For its looks, a remote control has folding antennas that contain no aerial. This one turns by hand through 90° and must stay where it is put. From its hinge axis, the case's flat top edge is 6 mm below, and a round collar on the case is 4 mm below. The mount's face is the plane z = 0, and a second antenna lies behind it. A 3.4 mm axle stands 2.5 mm out of that face; a screw with a 5.4 mm head tightens on the axle's end and traps a wave washer, 5.4 mm across and 0.5 mm high when fitted, which presses with 8 N. Folded, the antenna has 80 mm of free length before the other mount. It is handled indoors and out, and 200,000 are wanted yearly.

With no aerial inside, this is a handle-like bar that only has to look right and hold its angle. I mould it in ABS, 4.6 mm thick and reaching 54 mm from the hinge. A groove 3.2 mm deep in the hidden face leaves a 1.4 mm skin, which avoids sink marks along the bar and keeps it light. Two lumps over twice as thick could sink in the face that shows: a solid foot 3 mm wide, and the 3.1 mm that a groove ending square, 6 mm from the axis, would leave beside the screw's recess. So the foot is 1.5 mm wide, in line with the tip's end wall, and the groove's inner end follows the recess, about 1.5 mm from it. The thickest spots left are the corners round the hinge, at some 2.4 mm; look there first for sinks on the trial mouldings.

The hinge hole is 3.6 mm on the 3.4 mm axle and 2 mm long, so the washer has its 0.5 mm under the screw head. A 5.8 mm recess sinks both. The washer's 8 N gives some 9 N mm of friction, while the bar weighs under 2 g and needs about 0.4 N mm.

Both stops are in the outline. Folded, a foot at the tip rests on the case, 6 mm below the axis. Raised, the square heel, 4 mm from the axis, meets the collar.

The part in build123d (millimetres):

```python
"""Left antenna."""

import math
from build123d import *

DRAFT = 0.7
GAP = 0.2  # running play between mouldings
SUB = Mode.SUBTRACT
ANTENNA_PIVOT = 6
ANTENNA_T = 4.6
COLLAR_H = 2
AXLE_D, AXLE_H, WASHER_H = 3.4, 2.5, 0.5  # the screw tightens on the axle, and leaves the wave washer this height


def sense_of(points):
    """1 if the corners run anticlockwise, else -1."""
    return int(math.copysign(1, sum(a[0] * b[1] - a[1] * b[0] for a, b in zip(points, points[1:] + points[:1]))))


def outline(points, radius=0):
    """A closed outline with rounded corners."""
    with BuildSketch() as sketch:
        Polygon(*points[::sense_of(points)], align=None)
        if radius:
            fillet(sketch.vertices(), radius)
    return sketch.sketch.face()


def prism(face, z0, z1, draft=DRAFT, on=Plane.XY):
    """The outline drawn from z0 to z1; it narrows toward z1 by the draft."""
    face = face if face.normal_at().Z * (z1 - z0) > 0 else -face
    face = face.moved(Location((0, 0, z0)))
    way = Vector(0, 0, z1 - z0)
    return (Solid.extrude_taper(face, way, draft) if draft else Solid.extrude(face, way)).moved(on.location)


def pin(at, d, z0, z1, draft=DRAFT, on=Plane.XY):
    """A round boss or hole, d across at z0; it narrows toward z1 by the draft."""
    height, base = abs(z1 - z0), Plane((*at, z0), x_dir=(1, 0, 0), z_dir=(0, 0, z1 - z0))
    tip = d / 2 - height * math.tan(math.radians(draft))
    return (Solid.make_cone(d / 2, tip, height, base) if draft else Solid.make_cylinder(d / 2, height, base)).moved(on.location)


def extruded(faces, z0, z1, draft=DRAFT, mode=Mode.ADD, on=Plane.XY):
    add([prism(face, z0, z1, draft, on) for face in (faces if isinstance(faces, list) else [faces])], mode=mode)


def bosses(places, d, z0, z1, draft=DRAFT, on=Plane.XY):
    add([pin(at, d, z0, z1, draft, on) for at in places])


def holes(places, d, z0, z1, draft=0, on=Plane.XY):
    add([pin(at, d, z0, z1, draft, on) for at in places], mode=SUB)


top_line = [(54, 3.6), (46, 3.6), (40.5, 6.6), (10, 6.6), (6.5, 3.8)]
# its inner end follows the screw's recess, and the foot is as wide as the tip's end wall, so that no thick lump sinks
groove = outline([(3.7, -2.4), (52.5, -2.4), (52.5, 2.2), (45.5, 2.2), (40, 5.2), (10.5, 5.2), (6.8, 2.4), (3.7, 2.4), (4.5, 0)])

r = ANTENNA_PIVOT - COLLAR_H
with BuildPart() as bar:
    extruded(outline([(0, 0.2 - r), (52.5, 0.2 - r), (52.5, -ANTENNA_PIVOT), (54, -ANTENNA_PIVOT), *top_line, (-r, r - 0.2), (-r, 0), (0, 0)]), 0, ANTENNA_T)
    bosses([(0, 0)], 2 * r - 0.3, 0, ANTENNA_T)
    extruded(groove, 0, ANTENNA_T - 1.4, 2, SUB)
    holes([(0, 0)], 5.8, ANTENNA_T, AXLE_H - WASHER_H)
    holes([(0, 0)], AXLE_D + GAP, 0, AXLE_H - WASHER_H)

result = bar.part
```
